- 200,000 a year: two in each tape dispenser, one at each end of the roller that presses tape on cartons.
- Job: carry half of a rubber sleeve and let it turn freely on a fixed steel rod.
- Datum: the sleeve's end face, on the roller's axis, mm.
- Sleeve: 31 bore, 39 outside, 52 long, unstretched. It must not slip or creep off.
- Rod: 8.0 across, right through.
- A fixed side plate stands 1.0 outside the datum. The roller should have 0.5 to 1.5 end play in all, and the rubber must not rub on the plate.
- Load: 50 N across the roller, shared by both ends. It turns in short runs, dry, among cardboard dust.

A solid core would be heavy and would sink as it cooled. This is a cup, moulded in PP, which runs on steel without oil. Two identical cups pushed in from both ends meet in the middle, so one tool makes both.

The cup is 26 mm long and 32.4 mm across at its closed end. It stretches the 31 mm sleeve by up to 4.5%, and that grip holds it. The far end narrows to 30.6 mm, so it enters the rubber easily. Walls are about 2 mm.

The bearing is a short nave, bored 8.25 mm for 0.25 mm of play on the rod. It carries 25 N on about 6 mm of length, roughly 0.5 MPa. The nave stands 0.5 mm proud of the sleeve, so it meets the plate before the rubber does, and the roller has 1 mm of end play.

The moulding gate breaks off in a well 0.6 mm deep, clear of plate and rubber.

The model, in OpenSCAD:

```openscad
/* Roller core. One of two cups that are pressed into the sleeve until they meet; the nave stands a little proud of its end, at z = 0. */

$fn = 96;

HEAD_W = 54; // between the plates, for tape 48 to 50.8 wide
INSIDE_R = 0.6; // in the corners of mouldings
WALL = 2;
ROLLER_L = 52;
ROLLER_CORE_D = 31;
ROLLER_BORE = 8.25;
ROLLER_PLAY = 1;
NAVE_L = 6;
ROLLER_BITE = 1.4; // the cores stretch the sleeve, which is drawn unstretched
// a well in the core's end sinks the moulding gate's vestige
SPRUE_X = 10;
SPRUE_WELL_R = 2;
SPRUE_WELL_DEPTH = 0.6;

r = (ROLLER_CORE_D + ROLLER_BITE) / 2;
bore = ROLLER_BORE / 2;
proud = (HEAD_W - ROLLER_PLAY - ROLLER_L) / 2;
long = ROLLER_L / 2;

eps = 0.01;

function unit(v) = v / norm(v);

// The arc that rounds the corner b on the way from a to c.
function fillet(a, b, c, radius = INSIDE_R, steps = 12) =
    let (
        u = unit(a - b),
        v = unit(c - b),
        half = acos(u * v) / 2,
        centre = b + unit(u + v) * radius / sin(half),
        from = b + u * radius / tan(half) - centre,
        to = b + v * radius / tan(half) - centre
    )
    [for (i = [0:steps]) centre + radius * unit(from * (steps - i) + to * i)];

// A low cone with a rounded top edge and a foot that flares into the face at z.
module sprue_cone(z, radius) {
    foot = [radius, 0];
    top = [radius - SPRUE_WELL_DEPTH, SPRUE_WELL_DEPTH];
    flare = fillet([radius + 1, 0], foot, top);

    translate([SPRUE_X, 0, z])
        rotate_extrude()
            polygon(concat(
                [[0, -eps], [flare[0][0], -eps]],
                flare,
                fillet(foot, top, [0, SPRUE_WELL_DEPTH]),
                [[0, SPRUE_WELL_DEPTH]]
            ));
}

module cup() {
    rim = [r - WALL + 0.1, long];
    wall_foot = [r - WALL - 0.15, WALL];
    nave_foot = [bore + WALL, WALL];
    nave_end = [bore + WALL - 0.3, NAVE_L];

    rotate_extrude()
        polygon(concat(
            [
                [bore, -proud],
                [bore + WALL, -proud],
                [bore + WALL + proud, 0],
                [r, 0],
                [r - 0.25, long - 2],
                [r - 0.9, long],
                rim
            ],
            fillet(rim, wall_foot, nave_foot),
            fillet(wall_foot, nave_foot, nave_end),
            [nave_end, [bore + 0.06, NAVE_L]]
        ));
}

module core() {
    difference() {
        union() {
            cup();
            // a pad behind the sprue's well keeps the wall even
            sprue_cone(WALL, SPRUE_WELL_R + WALL / 3);
        }
        sprue_cone(0, SPRUE_WELL_R);
    }
}

core();
```
